Along a bending bench arm, seven of these parts guide three pull cords and hold a braided sleeve round.

- They sit every 32 mm on one continuous 10 mm polyurethane rod, which may be machined. At least 24 mm of rod between neighbours must stay free to bend.
- Cords: 0.5 mm braid, 12 mm from the rod's axis, at 0°, 120° and 240°. They slide through and must stay in line from part to part.
- Each span bends up to 11¼°, and a cord pulls up to 60 N, so it presses on its guide with 2 x 60 x sin 5.6° = 12 N.
- The sleeve is 0.8 mm thick and is sewn on at 60°, 180° and 300°. Over it, the arm must stay under 40 mm.
- The whole arm should weigh about 50 g.
- Indoor use; 21 a year.

PA12 is light and lets the cord slide, and at 21 a year powder printing needs no mould.

The disc is 30 mm across and 3 mm thick, which makes 31.6 mm over the sleeve. Its rim is rounded to 1.2 mm where the braid bends over it. Below it a collar, 14 mm across and 4 mm long, steadies the disc on the rod. Together they take 7 mm of the 32 mm pitch and leave 25 mm free.

A 2 mm cross hole through the collar takes a spring pin, which fixes both height and angle, so the cord holes line up. The collar's wall is only 1.95 mm, so the pin should be a light-duty one that gives before the nylon does.

All six holes on the 24 mm circle are alike: 1.5 mm, flared on both faces. Three guide cords past a blunt edge, and three take the stitches. The 10.1 mm bore is flared at the collar's end, to slide along the rod. Powder printing can miss a hole's size by 0.2 mm, more than the 0.1 mm of play here, so the bore is printed at 9.8 mm and reamed to 10.1 mm. The spring pin's hole may be no more than 0.1 mm over its 2 mm, so it is printed at 1.7 mm and drilled to 2 mm. The model shows both at their finished size.

The model, in build123d:

```python
"""Spacer disc."""

import math
from build123d import *

DISC_D, DISC_T, DISC_EDGE = 30, 3, 1.2
SPINE_SEAT = 10.1
LEAD_IN = 0.6
COLLAR_D, COLLAR_L, CAP_L, CAP_T = 14, 4, 3, 1.5  # the collar under the disc; a cap over the rod's end is left off this part
CROSS_PIN_D = 2
CROSS_PIN_AT = 3  # under a disc's middle
TENDONS = {"A": 0, "B": 120, "C": 240}
TENDON_R = 12
TENDON_HOLE = 1.5
THREADS = (300, 180, 60)  # between the tendons
UP = (Align.CENTER, Align.CENTER, Align.MIN)
DOWN = (Align.CENTER, Align.CENTER, Align.MAX)


def polar(r, angle, z=0):
    return Vector(r * math.cos(math.radians(angle)), r * math.sin(math.radians(angle)), z)


TENDON_SPOTS = [tuple(polar(TENDON_R, a))[:2] for a in TENDONS.values()]
STITCH_SPOTS = [tuple(polar(TENDON_R, a))[:2] for a in THREADS]
cap = False

with BuildPart() as part:
    Cylinder(DISC_D / 2, DISC_T)
    fillet(part.edges().filter_by(GeomType.CIRCLE), DISC_EDGE)
    with Locations([Pos(x, y) * Rot(flip, 0, 0) * Pos(0, 0, DISC_T / 2) for x, y in TENDON_SPOTS + STITCH_SPOTS for flip in (0, 180)]):
        CounterSinkHole(TENDON_HOLE / 2, TENDON_HOLE / 2 + 0.3, DISC_T, 90)
    Cylinder(COLLAR_D / 2, DISC_T / 2 + COLLAR_L, align=DOWN)
    if cap:
        Cylinder(COLLAR_D / 2, DISC_T / 2 + CAP_L, align=UP)
        fillet(part.edges().sort_by(Axis.Z)[-1], DISC_EDGE)
    with Locations(Pos(0, 0, -DISC_T / 2 - COLLAR_L) * Rot(180, 0, 0)):
        CounterSinkHole(SPINE_SEAT / 2, SPINE_SEAT / 2 + LEAD_IN, COLLAR_L + DISC_T + CAP_L - CAP_T, 90)
    with Locations(Pos(0, 0, -CROSS_PIN_AT) * Rot(90, 0, 0)):
        Hole(CROSS_PIN_D / 2)

result = part.part
```
